We need a rod that carries a clutch pedal's force to the piston of its master cylinder. Measure from the centre of its ball end. The piston's socket is made for a ball of 10.5 mm, and the socket's mouth, 8.2 mm wide, lets the rod tilt by 3.5 degrees. At 85 mm begins a plastic fork, moulded over the rod, with the pedal pin at 130.5 mm; the rod must end by 108 mm. A rubber boot grips the rod with a bead 2.6 mm wide, starting at 55.4 mm, whose free bore is 5.7 mm.

The rod pushes with 1140 N and is pulled with 980 N for a moment. It works in a car's footwell, with some damp. Yearly number: 300,000.

A 7.5 mm steel rod passes the socket's mouth with 0.35 mm a side. Buckling isn't critical: over 130.5 mm a plain rod takes π² × 210,000 × 155 / 130.5² = 18.9 kN.

At this number it is cold headed from C10C wire. The ball is upset in two blows, which wastes no metal as turning from 10.5 mm bar would. The grooves are rolled and the rod is zinc plated against damp.

Three equal grooves, 2.6 mm wide and 6.3 mm in diameter, do the holding. One takes the boot's bead, which stretches by 0.6 mm onto it. Two lie in the fork, at 89 and 100.5 mm. Their ledges add up to 26 mm2, so a 980 N pull presses on the plastic with 38 MPa. A push also uses the rod's end, at 106 mm.

The part in CadQuery (millimetres):

```python
"""Pushrod. About the ball's centre; one groove takes the boot, two key the clevis."""

import cadquery as cq

BALL_D = 10.5
BALL_Z = 34.5
BOOT_END = 92.5
BEAD_L = 2.6
ROD_D, CLEVIS_Z = 7.5, 119.5
ROD_GROOVE_D, ROD_IN_CLEVIS, ROD_GROOVES = 6.3, 21, (4, 15.5)
ROD_L = CLEVIS_Z + ROD_IN_CLEVIS - BALL_Z
ROD_GROOVE_Z = [BOOT_END - BEAD_L - BALL_Z, *(CLEVIS_Z - BALL_Z + z for z in ROD_GROOVES)]


def ring_groove(d, z, width):
    """A groove that is rolled down to diameter d."""
    return cq.Workplane("XY", origin=(0, 0, z)).circle(2 * d).circle(d / 2).extrude(width)


rod = (
    cq.Workplane("XY")
    .circle(ROD_D / 2)
    .extrude(ROD_L)
    .faces(">Z")
    .edges()
    .fillet(0.4)
    .union(cq.Workplane("XY").sphere(BALL_D / 2))
)
for z in ROD_GROOVE_Z:
    rod = rod.cut(ring_groove(ROD_GROOVE_D, z, BEAD_L))

result = rod
```
